- One layer of a servo motor's stator stack. 3,000 stacks a year, each about 60 mm long.
- Datum: the motor's axis.
- Rotor: ten poles, 49.8 mm over its band, 4,500 rpm. The field in the gap is about 0.85 T.
- Housing: aluminium, bore 90 mm, shrunk on warm. 3 mm pins reach in to a radius of 43.7 mm and must carry 15 Nm when the housing has grown loose.
- Winding: twelve coils, one to a tooth, each of 48 turns of 0.9 mm wire. A needle just under 2 mm wide lays them from the bore. A wedge then closes each slot's mouth from inside.
- Insulating end caps plug into each tooth's root by a 2.4 mm peg at a radius of 41.3 mm.

Ten poles at 4,500 rpm make 375 Hz, so the sheet must be thin to keep eddy losses down: 0.35 mm M270-35A. That takes 171 sheets a stack and 513,000 a year, which is work for a progressive die. The strip's bonding varnish insulates the sheets and joins them.

The bore is 51 mm, 0.6 mm clear of the band. Each tooth gathers 13.4 mm of bore into a width of 7 mm, so it carries 0.85 x 13.4 / 7 = 1.6 T. The yoke is 4.2 mm at its thinnest behind a slot, more than the half tooth whose flux it takes.

The caps' 2.4 mm pegs need 2.5 mm holes at a radius of 41.3 mm. Between such a hole and the corners of the two slots beside it, 2 x 2.7 = 5.4 mm of steel is left for the whole tooth's flux: 0.85 x 13.4 / 5.4 = 2.1 T, which saturates the sheet there and costs torque. So only the sheets that the pegs reach have holes. The pegs are 2 mm long and seven sheets make 2.45 mm, so that is seven sheets at each end, 14 of the 171. The other 157 keep the tooth's whole root and its 1.6 T. The die draws its peg punches back for those 157, and the sheets must be stacked in the order in which they leave it. The 14 end sheets, 8 % of the stack, still saturate at the root.

One coil side has 67 mm² of slot for 30.5 mm² of copper, a fill of 46 %. The mouth is 2.2 mm wide for the needle and widens to 3 mm, a dovetail that holds the wedge.

The outside is 90.1 mm, for 0.1 mm of shrink. A notch 3.1 mm wide takes the pins, and in the end sheets twelve 2.5 mm holes take the pegs. The program draws an end sheet; with PEG_HOLES set to False it draws one of the others.

The part in FreeCAD (millimetres):

```python
"""Stator sheet."""

import math
import FreeCAD as App
import Part
from FreeCAD import Vector

SEAT_D = 90
STATOR_PRESS = 0.1  # the housing is shrunk on warm
STATOR_SHEET = 0.35
TEETH, STATOR_BORE, TOOTH_W, SHOE_TOP, YOKE_FLAT = 12, 51, 7, 27.2, 39.5
SLOT_OPENING, SLOT_THROAT, WEDGE_AT = 2.2, 3, 25.9  # the slot's mouth is a dovetail for its wedge
PEG_HOLES = True  # in the seven sheets at each end; False for the 157 between, which keep their steel for the tooth's flux
PEG_D = 2.5
PEG_AT = 41.3
STATOR_NOTCH_W, STATOR_NOTCH_FLOOR = 3.1, 43.5

Z = Vector(0, 0, 1)


def tan(degrees):
    return math.tan(math.radians(degrees))


def notch_outline(width, y0, y1):
    return [(width / 2, y0), (width / 2, y1), (-width / 2, y1), (-width / 2, y0)]


def turned(point, degrees):
    point = App.Rotation(Z, degrees).multVec(Vector(*point))
    return point.x, point.y


def beside_middle(y, distance):
    """The point at y that lies so far from the slot's middle line."""
    half = 180 / TEETH
    return y * tan(half) - distance / math.cos(math.radians(half)), y


def slot_wall(inset=0):
    """One side of a slot, from the top of the tooth's shoe to the slot's middle line at the yoke."""
    return [(TOOTH_W / 2 + inset, SHOE_TOP + inset), (TOOTH_W / 2 + inset, YOKE_FLAT - inset), beside_middle(YOKE_FLAT - inset, 0)]


def dovetail():
    """One side of the slot's mouth, from its narrow part to the top of the tooth's shoe."""
    return [turned((-SLOT_OPENING / 2, WEDGE_AT), -180 / TEETH), beside_middle(SHOE_TOP, SLOT_THROAT / 2)]


def other_side(points):
    """The same points on the next tooth's side of the slot."""
    return [turned((-x, y), -360 / TEETH) for x, y in reversed(points)]


def slot_outline():
    wall = [beside_middle(SHOE_TOP - 4, SLOT_OPENING / 2), *dovetail(), *slot_wall()]
    return wall + other_side(wall[:-1])


def prism(outline):
    points = [Vector(x, y, 0) for x, y in outline]
    return Part.Face(Part.makePolygon(points + points[:1])).extrude(Z * STATOR_SHEET)


TOOTH_ANGLES = [360 / TEETH * k for k in range(TEETH)]
PEGS = [turned((0, PEG_AT), a) for a in TOOTH_ANGLES]
STATOR_NOTCH = notch_outline(STATOR_NOTCH_W, STATOR_NOTCH_FLOOR, SEAT_D / 2 + 0.5)

# the seams of the two cylinders are turned into the notch and into a slot
sheet = Part.makeCylinder((SEAT_D + STATOR_PRESS) / 2, STATOR_SHEET)
sheet.rotate(Vector(), Z, 90)
bore = Part.makeCylinder(STATOR_BORE / 2, STATOR_SHEET)
bore.rotate(Vector(), Z, 180 / TEETH)
sheet = sheet.cut(bore)

slot = prism(reversed(slot_outline()))
cuts = [slot.rotated(Vector(), Z, a) for a in TOOTH_ANGLES]
if PEG_HOLES:
    cuts += [Part.makeCylinder(PEG_D / 2, STATOR_SHEET, Vector(x, y, 0)) for x, y in PEGS]
cuts.append(prism(STATOR_NOTCH))

result = sheet.cut(cuts).removeSplitter()
Part.show(result)
```
